- Covers the upper face of a stand's head piece, around the hub of a swivelling arm. Hands, cups and wet cloths land on it.
- All positions are from the hub's axis.
- The head piece's top face is 132 x 114 mm with bulging sides, and has two M3 threads, 8 mm deep, at x ±50, y 0.
- Four M8 socket heads, 13 mm across, stand 2 mm above that face at x ±39, y ±34. They must stay within reach of a key.
- The hub's flange, 60 mm across, turns through the middle and rises 8.5 mm above the face.
- The arm sweeps 28 mm above the face.
- No load but a leaning hand; disinfectant several times a day.
- 150 a year.

This is a wear and wipe surface, so it is stainless 304, which needs no coating that could chip. It is a flat piece cut by laser, then tumbled and polished so that its edges don't cut a cloth or a finger.

The bolt heads set the thickness: they stand 2 mm proud, and stock sheet of 3.04 mm leaves them 1 mm below its surface. Each sits in a 14 mm hole, so the bolts can be tightened with the plate in place.

The middle hole is 61 mm, half a millimetre clear of the turning flange all round. The outline keeps the bulging form at 130 x 112 mm, 1 mm inside the edge below, so a small error in position doesn't make it overhang. Two countersunk M3 screws hold it and lie flush.

CAD program (build123d, mm):

```python
"""Top plate."""

from build123d import *

UP = (0, 0, 1)
CLEAR = {3: 3.4, 4: 4.5, 5: 5.5, 6: 6.6, 8: 9}
PLATE = 3.04


def mirrored(*points):
    """Each point and its twin on the other side of x = 0."""
    return [(side * x, *rest) for x, *rest in points for side in (1, -1)]


def corners(x, y, about=(0, 0)):
    return [(about[0] + a * x, about[1] + b * y) for b in (-1, 1) for a in (1, -1)]


def at_z(z, points):
    return [(x, y, z) for x, y in points]


COLUMN_HALF_W = 64
COLUMN_HALF_D = 55
COLUMN_FRONT_R = 150
COLUMN_SIDE_R = 88
COLUMN_CORNER_R = 10
PORTS = corners(39, 34)
CAP_PROUD = 2
HUB_RECESS_D = 61
TOP_PLATE_SCREWS = mirrored((50, 0))


def column_outline(grow=0):
    """Four bulging sides with round corners."""
    with BuildSketch() as outline:
        Rectangle(4 * COLUMN_HALF_W, 4 * COLUMN_HALF_D)
        for side in (1, -1):
            with Locations((0, side * (COLUMN_HALF_D - COLUMN_FRONT_R))):
                Circle(COLUMN_FRONT_R + grow, mode=Mode.INTERSECT)
            with Locations(Pos(side * (COLUMN_HALF_W - COLUMN_SIDE_R), 0) * Rot(0, 0, 90)):
                Circle(COLUMN_SIDE_R + grow, mode=Mode.INTERSECT)
        fillet(outline.vertices(), COLUMN_CORNER_R + grow)
    return outline.sketch


SPOT_FACE_D = 16


def top_plate_outline():
    with BuildSketch() as plate:
        add(column_outline(CAP_PROUD - 1))
        Circle(HUB_RECESS_D / 2, mode=Mode.SUBTRACT)
        with Locations(*PORTS):
            Circle(SPOT_FACE_D / 2 - 1, mode=Mode.SUBTRACT)
    return plate.sketch


with BuildPart() as plate:
    extrude(top_plate_outline(), amount=PLATE, dir=UP)
    with Locations(*at_z(PLATE, TOP_PLATE_SCREWS)):
        CounterSinkHole(CLEAR[3] / 2, 3.4, counter_sink_angle=90)

result = plate.part
```
